A prosthetic foot has two glass-fibre leaves that meet at the ball and open toward the heel like a beak. Design the soft stop that sits in the corner of the beak and takes the slap out of heel strike.

Positions are x ahead of the knee axis and heights above the ground. The upper leaf's underside is 37.8 mm high at x 22 and 28.9 mm at x 46, bulging down on a 207 mm radius. The lower leaf's top is 22.8 mm high at x 22 and 25.8 mm at x 46: straight to x 29.5, then crowned on a 90 mm radius. They touch from about x 68, and both are 48 mm wide here.

Steps of 1.6 kN and landings of 4 kN reach the heel. Leaves and bolts carry these alone, so the pad takes only what its own squeeze gives. It works inside a damp shoe. 1,000 a year.

The pad should add a soft, rising resistance, so I fill the corner with a wedge that touches both leaves from the start. Any gap would let them slap. Its top and bottom follow the leaves' curves, and it is 15 mm high at the rear and 3 mm at the front.

I end it at x 46. Further forward the wedge would run out to a feather edge, which tears. Starting at x 22 makes it 24 mm long. At 32 mm wide it stays 8 mm inside the leaves' edges on each side, which leaves room for the rubber to bulge.

Natural rubber suits this: it springs back quickly and stands millions of squeezes, and the shoe keeps sunlight off it. The section is the same across the whole width, so a simple mould parted in the middle plane presses it. It is glued to the lower leaf only, and the upper one can slide on it as the beak closes.

CAD program (CadQuery, mm):

```python
"""Heel pad, in its place in the leg: x and z are counted from the knee axis, which is 472 above the ground.

The spring is the upper leaf, and the sole is the lower one.
"""

import math
import cadquery as cq

KNEE_Z = 472  # knee axis above the ground
SPRING_T = 14
SPRING_SLOPE = 36
TOE_SLOPE = 14
SPRING_PATH = ((29.5, -253), 180 + SPRING_SLOPE, [(92.5, 114, 50), (54, 30 - TOE_SLOPE, 200), (55, 0, 0)])
SOLE_END_T = 5
SOLE_END_L = 12
SOLE_HEEL = -72
SOLE_BEND_R = 90
SOLE_SEAT = (-10, 62)  # the seat's ends, back from the spring's toe
SHELL_WALL = 2
SOLE_LEVEL = SHELL_WALL - KNEE_Z
HEEL_PAD_X, HEEL_PAD_W = (22, 46), 32


def polar(r, angle):
    return r * math.cos(math.radians(angle)), r * math.sin(math.radians(angle))


def walk(path):
    """The stations (point, heading) of a leaf, at both ends of each straight."""
    point, heading, stations = cq.Vector(path[0]), path[1], []
    for straight, bend, radius in path[2]:
        stations += [(point, heading), (point := point + cq.Vector(polar(straight, heading)), heading)]
        centre = point + cq.Vector(polar(radius, heading + math.copysign(90, bend)))
        heading += bend
        point = centre - cq.Vector(polar(radius, heading + math.copysign(90, bend)))
    return stations


def beside_spring(end, distance, rise):
    """A point so far in from the spring's top (0) or toe (-1) end, and so far over its middle."""
    point, heading = walk(SPRING_PATH)[end]
    along = cq.Vector(polar(1, heading + 180 * bool(end)))
    up = cq.Vector(along.y, -along.x)
    return point + along * distance + up * rise


# The spring's underside, over the pad: its second bend
bend_start, bend_heading = walk(SPRING_PATH)[3]
bend_r = SPRING_PATH[2][1][2]
spring_centre = bend_start + cq.Vector(polar(bend_r, bend_heading + 90))


def spring_under(x):
    r = bend_r + SPRING_T / 2
    return x, spring_centre.y - math.sqrt(r**2 - (x - spring_centre.x) ** 2)


# The sole's top, under the pad: a slope up from the heel, then the bend into the spring's seat
heel = cq.Vector(SOLE_HEEL + SOLE_END_L, SOLE_LEVEL + SOLE_END_T)
seat = beside_spring(-1, SOLE_SEAT[1], -SPRING_T / 2)
sole_slope = math.degrees(math.atan2(seat.y - heel.y, seat.x - heel.x))
setback = SOLE_BEND_R * math.tan(math.radians((sole_slope + TOE_SLOPE) / 2))
sole_bend = seat - cq.Vector(polar(setback, sole_slope))
sole_centre = sole_bend + cq.Vector(polar(SOLE_BEND_R, sole_slope - 90))


def sole_top(x):
    if x < sole_bend.x:
        return x, heel.y + (x - heel.x) * math.tan(math.radians(sole_slope))
    return x, sole_centre.y + math.sqrt(SOLE_BEND_R**2 - (x - sole_centre.x) ** 2)


x0, x1 = HEEL_PAD_X
result = (
    cq.Workplane("XZ")
    .moveTo(*sole_top(x0))
    .lineTo(sole_bend.x, sole_bend.y)
    .threePointArc(sole_top((sole_bend.x + x1) / 2), sole_top(x1))
    .lineTo(*spring_under(x1))
    .threePointArc(spring_under((x0 + x1) / 2), spring_under(x0))
    .close()
    .extrude(HEEL_PAD_W / 2, both=True)
)
```
